Each elbow fan of our soft arm begins with a bag that lies along the upper arm and takes in the air for the whole fan. This is its outer wall, the one that faces the other pouches. The datum is the centre of the fan's fold line.

A second wall closes the bag all round. The next pouch, 100 mm wide and reaching 90 mm from the fold, presses on this wall in a plane through the fold, 7° off the rim's plane. It gets its air through an 8 mm passage at 45 mm. The supply enters by an M12 bush with an 18.5 mm rubber washer and a hexagon 19 mm across flats. A spanner must reach it with the fan in place. Cords pull on the inner edge, 43.5 mm either side of centre, with 40 N each. They run through loops of the same cloth, 12 mm wide, which are sealed to the rim afterwards, so the wall needs no holes for them.

Pressure is 1.3 bar, with relief at 1.5 bar. The wall flexes with every stroke. Four a year are needed.

The supply bush decides the length. Its hexagon is 22 mm over the corners and must stand clear of a neighbour that ends at 90 mm. I put it about 107 mm from the fold, so the hexagon begins at 96 mm, and let the wall run on to 142 mm. The width is the neighbour's 100 mm.

Laminated polyethylene weave, 0.4 mm thick, flexes and heat-seals. It is stretched over a pad and trimmed, leaving a flat 6 mm rim for the seal.

A washer can't seal on a curved bulge. So the wall rises to a flat round seat, 23 mm across, with a 12.5 mm hole. The seat leans about 10° outward with the bulge there, which also turns the bush away from the fan.

Nearer the fold the bulge is flattened at 7° where the next pouch presses. The 8 mm air hole lies in that flat, with cloth all round it for the weld.

CAD program (build123d, mm):

```python
"""Elbow bag top."""

from collections import namedtuple
from build123d import *

WALL = 0.4
INSET = 0.6 * WALL  # of a bulge's inside, all round
POUCH_SEAM, AIR_HOLE = 6, 8
HINGE_CORDS = 43.5
Pouch = namedtuple("Pouch", "width reach waist notch air loops near port")
SHOULDER_POUCH = Pouch(125, 120, 7, (7, 7, 4), 54, (-HINGE_CORDS, HINGE_CORDS), 26, None)
SHOULDER_BAG = SHOULDER_POUCH._replace(reach=175, port=0.76)
ELBOW_POUCH = Pouch(100, 90, 4, (6, 3, 3), 45, (-HINGE_CORDS, HINGE_CORDS), 24, None)
ELBOW_BAG = ELBOW_POUCH._replace(reach=142, notch=(5, 5, 3), port=0.76)
WRIST_POUCH = Pouch(86, 99, 6, (11, 1, 4), 42, (0,), 17, None)
WRIST_LONG_BAG = WRIST_POUCH._replace(reach=184, waist=10, notch=(4, 4, 2), port=0.76)
WRIST_SHORT_BAG = WRIST_POUCH._replace(reach=128, notch=(4, 4, 2), port=0.78)
Wall = namedtuple("Wall", "pouch press bulge blind")
WALLS = {
    "Shoulder bag foot": Wall(SHOULDER_BAG, 5, 13, True),
    "Shoulder bag top": Wall(SHOULDER_BAG, 15, 24, False),
    "Shoulder wall squeezed": Wall(SHOULDER_POUCH, 7.5, 14, False),
    "Shoulder wall easy": Wall(SHOULDER_POUCH, 15, 21, False),
    "Shoulder wall spread": Wall(SHOULDER_POUCH, 24, 33, False),
    "Shoulder end front": Wall(SHOULDER_POUCH, 21, 34, True),
    "Shoulder end rear": Wall(SHOULDER_POUCH, 9, 18, True),
    "Elbow bag foot": Wall(ELBOW_BAG, 3, 7, True),
    "Elbow bag top": Wall(ELBOW_BAG, 7, 14, False),
    "Elbow wall squeezed": Wall(ELBOW_POUCH, 7, 9, False),
    "Elbow wall easy": Wall(ELBOW_POUCH, 14, 17, False),
    "Elbow end front": Wall(ELBOW_POUCH, 18, 20, True),
    "Elbow end rear": Wall(ELBOW_POUCH, 14, 17, True),
    "Long bag foot": Wall(WRIST_LONG_BAG, 6, 14, True),
    "Long bag top": Wall(WRIST_LONG_BAG, 22, 30, False),
    "Short bag foot": Wall(WRIST_SHORT_BAG, 6, 12, True),
    "Short bag top": Wall(WRIST_SHORT_BAG, 14, 17, False),
    "Wrist wall easy": Wall(WRIST_POUCH, 14, 25, False),
    "Wrist wall spread": Wall(WRIST_POUCH, 20, 25, False),
    "Wrist end front": Wall(WRIST_POUCH, 8, 25, True),
    "Wrist end side": Wall(WRIST_POUCH, 16, 28, True),
}
SEAT_R = 11.5
SEAT_RISE = 0.3
SEAT_DEEP = 5
PORT_HOLE = 12.5


def bezier(points):
    """A curve by its control points; a line if they are in line."""
    points = [Vector(p) for p in points]
    way = (points[-1] - points[0]).normalized()
    if all((p - points[0]).cross(way).length < 1e-9 for p in points):
        return Edge.make_line(points[0], points[-1])
    return Edge.make_bezier(*points)


def patch(net):
    """A face by its rows of control points; a plane face if they lie in one plane."""
    net = [[Vector(p) for p in row] for row in net]
    normal = (net[-1][-1] - net[0][0]).cross(net[-1][0] - net[0][-1]).normalized()
    if all(abs((p - net[0][0]).dot(normal)) < 1e-9 for row in net for p in row):
        return Face(Wire([bezier(side) for side in (net[0], [row[-1] for row in net], net[-1], [row[0] for row in net])]))
    return Face.make_bezier_surface(net)


def both_sides(nets):
    return [[[(side * x, y, z) for x, y, z in row] for row in net] for side in (1, -1) for net in nets]


def outline(nets):
    """The face within the seam of a bulge, whose nets run from its centre line to its right edge."""
    edges = []
    for half in (both_sides(nets)[:len(nets)], both_sides(nets)[len(nets):]):
        edges += [bezier(half[0][0]), *(bezier([row[-1] for row in net]) for net in half), bezier(half[-1][-1])]
    return Face(Wire(edges))


def closed(faces):
    solid = Solid(Shell(faces))
    return solid if solid.volume > 0 else -solid


def bulge(nets):
    return closed([*map(patch, both_sides(nets)), outline(nets)])


def seat(plane, sink, deep):
    """The low cone on whose top a port's washer bears; sink gives its inside."""
    with BuildPart() as cone:
        with Locations(plane.offset(-sink)):
            Cone(SEAT_R - 0.4 * sink + deep, SEAT_R - 0.4 * sink, deep, align=(Align.CENTER, Align.CENTER, Align.MAX))
    return cone.part


def filled(nets, lift, flats, port, sink, deep=SEAT_DEEP):
    """The room under a wall: a bulge, pressed flat at some planes, with a seat for its port."""
    with BuildPart() as room:
        add(bulge(nets).moved(Pos(0, 0, lift)))
        for plane in flats:
            split(bisect_by=plane.offset(-sink), keep=Keep.BOTTOM)
        if port:
            add(seat(port, sink, deep))
    return room.part


def pouch_net(wall, grow):
    """Half a pillow on the fold X, reaching along Y: its corners stand out, its edges draw in."""
    pouch = wall.pouch
    half, near, far = pouch.width / 2 - POUCH_SEAM + grow, pouch.near - grow, pouch.reach - POUCH_SEAM + grow
    rows = zip((0, 0.03, 0.3, 0.68, 0.95, 1), (0, 0.9, 1.2, 1.15, 0.85, 0), (0, 0.1, 1.2, 1.5, 0.4, 0), (0, 0, 0, 0.2, 1, 1))
    columns = list(zip((0, 0.5, 0.92, 1), (1, 1, 0.66, 0), (*pouch.notch, 0)))
    return [[(across * (half - waist * pouch.waist), near + along * (far - near) - edge * notch, high * full * wall.bulge) for across, full, notch in columns]
            for along, high, waist, edge in rows]


def press_plane(wall):
    return Plane.XY.rotated((wall.press, 0, 0))


def bag_port(wall):
    """Where the port stands on the top wall of a stack's first bag."""
    crown = Edge.make_bezier(*(row[0] for row in pouch_net(wall, 0)))
    at, way = crown.position_at(wall.pouch.port), crown.tangent_at(wall.pouch.port)
    return Plane(at + Vector(0, 0, WALL), x_dir=(1, 0, 0), z_dir=Vector(1, 0, 0).cross(way)).offset(SEAT_RISE)


def pouch_room(wall):
    return filled([pouch_net(wall, -INSET)], 0, [press_plane(wall)], has_port(wall) and bag_port(wall), WALL)


def has_port(wall):
    return bool(wall.pouch.port) and not wall.blind


def pouch_seam(wall):
    return outline([pouch_net(wall, POUCH_SEAM)])


def pouch_holes(wall):
    """Frame and diameter of the holes for the air to the next pouch and for the port"""
    holes = []
    if not wall.blind:
        holes.append((press_plane(wall).location * Pos(0, wall.pouch.air), AIR_HOLE))
    if has_port(wall):
        holes.append((bag_port(wall).location, PORT_HOLE))
    return holes


name = "Elbow bag top"

wall = WALLS[name]
with BuildPart() as sheet:
    extrude(pouch_seam(wall), WALL, dir=(0, 0, 1))
    add(filled([pouch_net(wall, 0)], WALL, [press_plane(wall)], has_port(wall) and bag_port(wall), 0))
    add(pouch_room(wall), mode=Mode.SUBTRACT)
    for frame, d in pouch_holes(wall):
        with Locations(frame):
            Cylinder(d / 2, 4 * WALL, mode=Mode.SUBTRACT)

result = sheet.part
```
